- Purpose: keep a thin, unpressurised rover tyre in shape under load. Two identical inserts fill each wheel, one from each side, and meet at its middle plane.
- Datum: wheel axis and middle plane.
- Tyre: 1 mm wall. Its inside has a radius of 63.8 mm at the middle, rounded 7 mm shoulders, and sidewalls 26.6 mm from the middle plane at radius 46 mm.
- Rim barrel: radius 27.7 mm from 12 to 18.6 mm off the middle plane, then a lip of radius 29.6 mm.
- Tyre bead: seated beyond that lip. Its inner face slopes from radius 30 mm at 20.2 mm to radius 33.8 mm at 23.7 mm.
- Load: 11 N a wheel at rest, several times more on landing.
- Weight at the wheel should be low. The air inside can escape through the rim.
- 0 to 40 °C, damp grass. 2,400 a year.

A solid filling would be heavy and, in a firm foam, too stiff for 11 N. The pair therefore forms a hollow arch: a 5 mm wall lines the tread, shoulders and sidewalls, then stands on the rim.

Closed-cell foam doesn't soak up water from grass. Each insert is pressed in a two-part mould. Its hollow opens fully at the middle plane, so the core draws straight out, and the two crowns give flat rings to glue together.

The foot is 5 mm wide and rests on the barrel against the rim's lip, which stops it from spreading outward. Its bore is 55 mm at the edge nearer the middle plane, 0.4 mm smaller than the barrel, so it grips there. The mould's draft opens it to 55.35 mm at the lip, where it is only 0.05 mm smaller. The outside follows the tyre and is cut away round the bead, which can then seat on the rim.

The model, in CadQuery:

```python
"""Foam insert. One half of a closed-cell arch that lines tread, shoulders and sidewalls, and stands on the rim's barrel"""

import math
import cadquery as cq

DRAFT = 1
TYRE_WALL = 1
CROWN_R = 64.8
CROWN_CURVE = 80
WIDEST_R, SIDEWALL_Z, RIB_R, RIB_Z = 46, 27.6, 33, 26.2
SHOULDER_FILLET = 7
BEAD_R = 28
BEAD_W = 5
RIM_W = 54
LIP_R = 30.5
LIP_T = 1.8
BEAD_Z = RIM_W / 2 - LIP_T
INNER_LIP_T = 1.6
FOAM_WALL, FOAM_CORNER, FOAM_BORE = 5, 3, 55  # stretched over the barrel
FOAM_FOOT_Z = BEAD_Z - BEAD_W - INNER_LIP_T - FOAM_WALL


def lean(height):
    """How far a drafted wall leans over that height."""
    return height * math.tan(math.radians(DRAFT))


def section(points):
    """A section through (radius, height) corners, to be revolved."""
    return cq.Workplane("XZ").polyline(points).close()


def crown_at(z):
    """The carcass's radius at z from its middle."""
    return CROWN_R - CROWN_CURVE + math.sqrt(CROWN_CURVE ** 2 - z ** 2)


def carcass_section(inset, corner):
    """All that lies inside the carcass's skin, less inset, down to the beads."""
    root, shoulder = (RIB_R, RIB_Z - 0.8 - inset), (crown_at(RIB_Z) - inset, RIB_Z - inset)
    sketch = cq.Sketch().arc((shoulder[0], -shoulder[1]), (CROWN_R - inset, 0), shoulder)
    for side in (1, -1):
        sketch = sketch.arc(
            (root[0], side * root[1]), (WIDEST_R, side * (SIDEWALL_Z - inset)), (shoulder[0], side * shoulder[1]))
    sketch = sketch.segment(root, (root[0], -root[1])).assemble().vertices(">X").fillet(corner).reset()
    return cq.Workplane("XZ").placeSketch(sketch)


bead = section([
    (BEAD_R, BEAD_Z - BEAD_W), (BEAD_R, BEAD_Z), (LIP_R + 0.2, BEAD_Z), (LIP_R + 0.2, RIB_Z), (RIB_R, RIB_Z),
    (RIB_R + 0.8, RIB_Z - 0.8), (RIB_R + 0.8, RIB_Z - 2.5), (LIP_R - 0.5, BEAD_Z - BEAD_W)])

bore, groove = FOAM_BORE / 2, BEAD_Z - BEAD_W
foot = section([
    (bore, FOAM_FOOT_Z), (RIB_R, FOAM_FOOT_Z), (RIB_R + FOAM_CORNER, RIB_Z - FOAM_CORNER), (LIP_R - 0.5, RIB_Z - FOAM_CORNER),
    (LIP_R - 0.5, groove - INNER_LIP_T), (bore + 2 * lean(FOAM_WALL), groove - INNER_LIP_T)])

upper_half = cq.Workplane("XY").box(3 * CROWN_R, 3 * CROWN_R, RIM_W, centered=(True, True, False))

result = (
    carcass_section(TYRE_WALL, SHOULDER_FILLET).revolve(360, (0, 0, 0), (0, 1, 0))
    .cut(carcass_section(TYRE_WALL + FOAM_WALL, FOAM_CORNER).revolve(360, (0, 0, 0), (0, 1, 0)))
    .intersect(upper_half)
    .union(foot.revolve(360, (0, 0, 0), (0, 1, 0)))
    .cut(bead.revolve(360, (0, 0, 0), (0, 1, 0)))
)
```
